- End cover of a hydraulic vane actuator; one serves each wrist axis of a robot.
- Datum: the housing's mouth. Its bore is 59 mm for 6 mm, then steps to the 56 mm chamber with a sharp rim. Oil must not pass round the vane's end.
- A 34 mm hub turns against the cap's inner face. Its face seal needs a recess 36 mm wide and 2 mm deep.
- A 30 mm shaft passes through, with an O-ring 1 mm inside the mouth.
- Bearing: 47 mm outside, 12 wide, outer end 16 mm beyond the mouth.
- Four M5 threads on 67 mm, at 45° to the x and y axes. A 5 mm dowel at (-21.5, 5) projects 4 mm from the chamber.
- On two of the axes, an angle sensor needs two M3 screws, 62 mm apart.
- Oil at 140 bar lifts with up to 18 kN.
- 150 a year.

Sealing decides the shape. The 58.95 mm spigot is wider than the chamber, and the screws draw it down on the sharp rim. The flange stays 0.2 mm clear of the housing, so all the clamping force reaches that rim. An O-ring groove lies outside it, in the 59 mm bore.

Turning gives spigot, shaft bore and bearing seat a common axis. Aluminium 7075 is strong enough for the bearing and light at the arm's end. Hard anodising, polished, protects the faces where seals slide.

The shaft bore is 30.2 mm, opening through a 30° lead-in so that the O-ring enters uncut. The 78 mm flange holds the 47 mm bearing seat. Each of the four M5 screws carries about 4.5 kN, with its head sunk in a counterbore 5.5 mm deep. The dowel's hole is 5 mm deep and blind.

The model, in CadQuery:

```python
"""Vane cap."""

import math
import cadquery as cq

SHAFT_D = 30
STOP_PIN = (-21.5, 5)
HUB_SEAL = (36, 2)
CAP_D, CAP_T, CAP_SPIGOT, CAP_PCD = 78, 16, 6, 67
CAP_SEAT, CAP_LIFT = 59, 0.2  # the spigot is wider than the chamber and is drawn down on its sharp rim, while the flange stays clear
RACE_OD = 47
RACE_W = 12
POT_EARS = 31
PITCH = {3: 0.5, 4: 0.7, 5: 0.8, 6: 1, 8: 1.25, 10: 1.5, 12: 1.75, 16: 2}
CLEARANCE = {3: 3.4, 4: 4.5, 5: 5.5, 6: 6.6, 8: 9, 10: 11, 12: 13.5}
COUNTERBORE = {4: 8, 5: 9, 6: 11, 8: 14.5, 10: 17.5, 12: 20}
TAP_DRILL = {d: round((d - p) * 20) / 20 for d, p in PITCH.items()}


def groove(d, root, z, width):
    return [(d, z - width / 2), (root, z - width / 2), (root, z + width / 2), (d, z + width / 2)]


LAND_D, LAND_MOUTH = SHAFT_D + 0.2, 32


def land_mouth(z, way):
    """From a chamber's end at z: the hub seal's recess, and behind it the lead-in for the shaft's O-rings."""
    d, depth = HUB_SEAL
    lead_in = (LAND_MOUTH - LAND_D) / 2 / math.tan(math.radians(30))
    return [(d, z), (d, z + way * depth), (LAND_MOUTH, z + way * depth), (LAND_D, z + way * (depth + lead_in))]


# corners (diameter, z)
CAP_PROFILE = [
    (CAP_SEAT - 0.6, -CAP_SPIGOT), (CAP_SEAT - 0.05, 0.3 - CAP_SPIGOT), *groove(CAP_SEAT - 0.05, CAP_SEAT - 3.3, -2.75, 2.7), (CAP_SEAT - 0.05, CAP_LIFT), (CAP_D, CAP_LIFT), (CAP_D, CAP_T - 0.5), (CAP_D - 1, CAP_T),
    (RACE_OD + 1, CAP_T), (RACE_OD, CAP_T - 0.5), (RACE_OD, CAP_T - RACE_W), (41, CAP_T - RACE_W), (41, CAP_T - RACE_W - 1), (LAND_D + 1, CAP_T - RACE_W - 1), (LAND_D, CAP_T - RACE_W - 2),
    *land_mouth(-CAP_SPIGOT, 1)[::-1],
]

top = cq.Workplane("XY", origin=(0, 0, CAP_T))
spigot_end = cq.Workplane("XY", origin=(0, 0, -CAP_SPIGOT))

result = (
    cq.Workplane("XZ")
    .polyline([(d / 2, z) for d, z in CAP_PROFILE])
    .close()
    .revolve(360, (0, 0, 0), (0, 1, 0))
    # cap screws
    .copyWorkplane(top)
    .polarArray(CAP_PCD / 2, 45, 360, 4)
    .cboreHole(CLEARANCE[5], COUNTERBORE[5], 5.5)
    # pot threads, each with its tapping drill running two pitches deeper
    .copyWorkplane(top)
    .pushPoints([(0, -POT_EARS), (0, POT_EARS)])
    .cboreHole(TAP_DRILL[3], 3, 7, depth=7 + 2 * PITCH[3])
    # reamed hole for the stop pin
    .copyWorkplane(spigot_end)
    .pushPoints([STOP_PIN])
    .circle(5 / 2)
    .cutBlind(5)
)
```
